Body of the silencer for one 85 cc two-stroke cylinder on an aircraft; there are 360 a year of this version.

Datum: the centre of the exhaust port, on the cylinder's upright flange. The port passes 338 mm². Two M5 screws, 27 mm above and below it, hold the silencer on. Their key comes from the far side, straight through the silencer, inside 14 mm access tubes.

The body's axis stands upright, 36 mm from the flange. A 28 mm tail pipe leaves on the far side, 72 mm above the port. An engine plate lies 64 mm below the port, the heads of its mount screws stand under the body and reach up to 53 mm below the port, and the propeller's blades sweep 118 mm above it, so stay between −48 and +110. Lids close both ends, and a saddle-shaped flange joins the body to the cylinder.

Hot gas inside, propeller wash outside, constant shaking. Every gram hangs at the end of an arm.

A round body holds pressure pulses without drumming and comes straight from stock: 6061 tube, 60 x 1.5 mm, sawn 136 mm long. It stands from 44 mm below the port to 92 mm above. That encloses about 350 cm³, four times the cylinder.

The inlet is a 15 x 29 mm window with rounded corners, about 400 mm², a little more than the port. The 28 mm outlet is on the opposite wall and 72 mm higher, so the gas has to turn and expand on its way.

Two 14 mm holes go through both walls, in line with the flange screws, for the access tubes. Drilling each pair in one pass in a jig keeps the key's way straight.

In steel the body would weigh 0.27 kg; in aluminium it is 0.09 kg. The price is strength: the metal softens near the port and at the welds. The propeller's wash helps, but wall temperature and cracking have to be tested.

The part in FreeCAD (millimetres):

```python
"""Low port can. The origin is on the body's axis at its lower end; the port's centre is 44 mm up (+Z) and 36 mm toward -Y."""

import FreeCAD as App
import Part
from FreeCAD import Vector

MID_Z = 149
STAGGER = 10
PAD_BOLT = 27
CAN_D = 60
CAN_WALL = 1.5
CAN_Z = 95
CAN_H = 136
PIPE_D = 28
PIPE_Z = 211
SLEEVE_D = 14
INLET = (15, 29)
Y = Vector(0, 1, 0)
BOTH = (1, -1)


def can_holes(port_z):
    return [
        Part.makeCylinder(SLEEVE_D / 2, 2 * CAN_D, Vector(0, -CAN_D, port_z - CAN_Z + s * PAD_BOLT), Y)
        for s in BOTH
    ]


def pad(size, radius, depth, corner):
    """Makes a block along Y with its four long edges rounded."""
    block = Part.makeBox(size[0], depth, size[1], corner)
    edges = [e for e in block.Edges if abs(e.BoundBox.YLength - depth) < 0.01]
    return block.makeFillet(radius, edges)


port_z = MID_Z - STAGGER

shell = Part.makeCylinder(CAN_D / 2, CAN_H)
shell = shell.cut(Part.makeCylinder(CAN_D / 2 - CAN_WALL, CAN_H))
for sleeve in can_holes(port_z):
    shell = shell.cut(sleeve)

# The pipe goes through the +Y wall only, the inlet through the -Y wall only
shell = shell.cut(Part.makeCylinder(PIPE_D / 2, CAN_D, Vector(0, 0, PIPE_Z - CAN_Z), Y))
inlet = pad(INLET, 6.5, CAN_D, Vector(-INLET[0] / 2, -CAN_D, port_z - CAN_Z - INLET[1] / 2))
shell = shell.cut(inlet)

result = shell
Part.show(result)
```
